- The core of a robot's mop roller. A wet pile 4 mm thick is bonded round it, and the finished roller measures 44 mm across and 260 mm long.
- Datum: the roller's left end. A fixed motor barrel, 30.4 mm across, enters there and reaches 67 mm in.
- A running ring at least 1 mm thick goes between barrel and tube at that end.
- The motor drives a plug fixed inside the tube, 71 to 80 mm from the left end. A second plug at the right end holds a bearing. Both plugs and the ring will be made to suit the bore.
- Duty: 220 rpm, 0.3 N m, 0.8 N m at a jam; 10 N from the floor along its length.
- Always wet, with household detergent.
- 200,000 a year.

Two neighbours leave little choice. The pile sets the outside at 44 − 8 = 36 mm. Inside, the barrel and its running ring need about 33 mm. That leaves a wall of 1.5 mm, so the question is whether it is enough.

Carried at its ends with 10 N spread along 260 mm, an ABS tube sags 5 × 10 × 260³ / (384 × 2,200 × 24,200) = 0.04 mm. At 0.8 N m the shear stress is 800 × 18 / 48,500 = 0.3 MPa. Both are negligible.

ABS doesn't mind water and glues well to the pile and the plugs.

The section is the same from end to end, so I saw it from extruded tube. A mould would need a core 260 mm long, and its draft would spoil the bore for the ring and plugs. All details such as bearing seat and drive go into the plugs; the tube has only two square cuts.

CAD program (CadQuery, mm):

```python
"""Roller tube."""

import cadquery as cq

MOP_X0 = -133
MOP_X1 = 127
MOP_TUBE = 36
MOP_BORE = 33

MOP_L = MOP_X1 - MOP_X0

result = cq.Workplane("XY").circle(MOP_TUBE / 2).circle(MOP_BORE / 2).extrude(MOP_L)
```
